The cell of a small quadcopter lies in a bay under its belly. Design what closes the bay; users open it with a fingernail, many times.

z is up from the floor, y toward the tail, x from the centre line. The opening at z = 8.8 is 26.2 mm wide and runs from y = -21.1 to 34.4. Both side walls have a 1.7 mm hole at y = -18.7, z = 10.7. At the rear are two ledges, 3 mm wide at x = ±4.5, from y = 33.3 back, with their tops at z = 11.4; between them a notch 6 mm wide and up to z = 12 passes through the rear wall. Behind the cell there is free room for x = ±6.4, y = 27 to 34.4, up to z = 21.2. The wall between cell and room ends at z = 10.1, where it stops the shut door.

The 18.5 g cell's underside is at z = 12.2, on two 3 mm foam pads stuck to your piece. A hard landing makes it push down with 3.6 N. Output: 100,000 a year.

Hinge, spring and catch can all be moulded into one ABS piece, which saves a pin, a spring and their assembly.

The plate is 1.3 mm thick and 25.8 wide, with 0.2 mm of play at each side. Two trunnions, 1.5 mm across and 0.7 long, turn in the wall holes. Their ends are ramped: one is laid in with the door tilted, and the other snaps past the wall.

The latch is a hairpin, 12 mm wide with 1.3 mm legs, that stands up in the free room behind the cell. Its height gives a long, soft spring. Barbs on the rear leg reach 0.8 mm over the ledges. The legs are 1.65 mm apart at the foot, so they free the barbs and then meet before the bend is overstrained. A lip, 5.4 mm wide, passes through the notch for the fingernail. The foam pops the door open.

An opening in the plate round the latch lets the mould reach under the barbs without slides. A straight back face on the rear leg would lean the wrong way there: it would stand 0.11 mm further back at the foot than under the barbs, and drag on the steel. So below the barbs, on both sides of the lip, that face is cut back from y = 33 to 32.85 at the foot, which gives it 0.6° of draft and leaves the leg 1.15 mm thick at the foot. Above the lip the steel comes from above, and the face stays straight.

The part in CadQuery (millimetres):

```python
"""Battery door."""

import math
import cadquery as cq

DRAFT, BOSS_DRAFT, SHUT_OFF = 1, 0.6, 4
THIN_WALL = 1.0
SLIP = 0.1
BELLY_Z, BAY_TOP, BAY_WIDTH, BAY_FRONT, BAY_REAR, BAY_CORNERS, BAY_FLARE = 8.8, 21.2, 26, -21, 34.3, (0.7, 1.2), 0.12
DOOR_THICK = 1.3
DOOR_GAP = 0.2
DOOR_HALF = BAY_WIDTH / 2 + BAY_FLARE - DOOR_GAP
HINGE_Y = BAY_FRONT + 2.3
HINGE_Z = BELLY_Z + 1.9
EAR_D = 2.4
TRUNNION_D = 1.5
TRUNNION_LENGTH = 0.7
LATCH_WIDTH = 12
LATCH_THICK = 1.3
LATCH_CROWN = (30.75, 19)
LATCH_BEND_R = 1.85
LATCH_FEET = (28.75, 33)
LATCH_RELIEF = 0.15  # cut from the rear leg's back face at its foot, beside the lip
LATCH_BITE, BARB_Z, BARB_RAMP, LIP_WIDTH, LIP_END, LIP_NOTCH = 0.8, 11.7, 5.8, 5.4, 37.3, (6, 12)
LEDGE_Y = BAY_REAR - 1


def rib(x, y, z0, z1, length, width, draft=BOSS_DRAFT):
    """A block that is length by width at z0 and narrows toward z1 (widens with a negative draft)."""
    less = 2 * abs(z1 - z0) * math.tan(math.radians(draft))
    return (
        cq.Workplane("XY", origin=(x, y, z0))
        .rect(length, width)
        .workplane(offset=z1 - z0)
        .rect(length - less, width - less)
        .loft(ruled=True)
    )


def latch_profile(inset):
    """The side view of the latch's hairpin, smaller by inset."""
    (y, z), r = LATCH_CROWN, LATCH_BEND_R - inset
    return (
        cq.Workplane("YZ")
        .moveTo(y + r, z)
        .threePointArc((y, z + r), (y - r, z))
        .lineTo(LATCH_FEET[0] + inset, BELLY_Z)
        .lineTo(LATCH_FEET[1] - inset, BELLY_Z)
        .close()
    )


def latch_front():
    """The latch's outline from behind, drawn along the door; it narrows above the barbs."""
    less = (BAY_TOP - BARB_Z) * math.tan(math.radians(SHUT_OFF))
    half = [(LATCH_WIDTH / 2, BELLY_Z), (LATCH_WIDTH / 2, BARB_Z), (LATCH_WIDTH / 2 - less, BAY_TOP)]
    return cq.Workplane("XZ").polyline(half + [(-x, z) for x, z in half[::-1]]).close().extrude(-2 * LIP_END)


rear, tip, drop = BAY_REAR + BAY_FLARE - DOOR_GAP - 0.1, LEDGE_Y + LATCH_BITE, HINGE_Z - BELLY_Z
root = LATCH_FEET[1] - LATCH_THICK / 2
barbs = (
    cq.Workplane("YZ")
    .polyline([(root, BARB_Z), (tip, BARB_Z), (tip - 0.05, BARB_Z + 0.6), (root + 0.2, BARB_Z + BARB_RAMP)])
    .close()
    .extrude(LATCH_WIDTH, both=True)
    .cut(rib(0, tip, BARB_Z, BAY_TOP, LIP_NOTCH[0] + 2 * SLIP, 6, -DRAFT))
)

# beside the lip the mould reaches the barbs from below, so the leg's back face leans forward toward its foot
relief = rib(0, LATCH_FEET[1] - LATCH_RELIEF + 1, BELLY_Z, BARB_Z, 2 * LATCH_WIDTH, 2)
# over the lip it comes from above, and the face stays straight
relief = relief.cut(rib(0, LATCH_FEET[1], BELLY_Z + DOOR_THICK, BAY_TOP, LIP_WIDTH, 6, -SHUT_OFF))

# a lip, flush with the belly, that a nail pushes forward and pulls down
lip = (
    cq.Workplane("XY", origin=(0, root, BELLY_Z))
    .box(LIP_WIDTH, LIP_END - root, DOOR_THICK, centered=(True, False, False))
    .edges("|Z and >Y")
    .fillet(1)
)
latch = (
    latch_profile(0)
    .extrude(LATCH_WIDTH, both=True)
    .union(barbs)
    .intersect(latch_front())
    .cut(latch_profile(LATCH_THICK).extrude(LATCH_WIDTH, both=True))
    .cut(relief)
    .union(lip)
)

# an ear, and a trunnion with a ramped end: the first is laid into its hole, and the second snaps past the bay's wall
side = cq.Workplane("YZ", origin=(DOOR_HALF, HINGE_Y, HINGE_Z))
ear_foot = [(-EAR_D / 2, 0), (-EAR_D / 2 - 0.05, -DOOR_THICK), (EAR_D / 2 + 0.05, -DOOR_THICK), (EAR_D / 2, 0)]
ramp = cq.Plane(origin=(DOOR_HALF + TRUNNION_LENGTH, HINGE_Y, HINGE_Z), xDir=(0, 1, 0), normal=(3, 0, 2))
hinge = (
    side.circle(EAR_D / 2)
    .extrude(-EAR_D)
    .union(side.polyline(ear_foot).close().extrude(-EAR_D))
    .union(side.circle(TRUNNION_D / 2).extrude(TRUNNION_LENGTH))
    .cut(cq.Workplane(ramp).rect(10, 10).extrude(10))
)

# the heel is round about the hinge
heel = drop - 0.5
angle = math.asin(heel / drop)
heel_round = (
    cq.Workplane("YZ", origin=(0, HINGE_Y, HINGE_Z))
    .moveTo(0, -drop)
    .threePointArc(
        (-drop * math.sin(angle / 2), -drop * math.cos(angle / 2)),
        (-heel, -drop * math.cos(angle)),
    )
    .lineTo(-heel, DOOR_THICK - drop)
    .lineTo(0, DOOR_THICK - drop)
    .close()
    .extrude(DOOR_HALF, both=True)
)
door = (
    cq.Workplane("XY", origin=(0, HINGE_Y, BELLY_Z))
    .box(2 * DOOR_HALF, rear - HINGE_Y, DOOR_THICK, centered=(True, False, False))
    .edges("|Z and >Y")
    .fillet(BAY_CORNERS[1])
    .cut(
        cq.Workplane("XY", origin=(0, LATCH_FEET[0] + LATCH_THICK / 2, BELLY_Z))
        .box(LATCH_WIDTH + 2 * THIN_WALL, 10, DOOR_THICK, centered=(True, False, False))
    )
    .union(heel_round)
    .union(latch)
    .union(hinge)
    .union(hinge.mirror("YZ"))
)

result = door
```
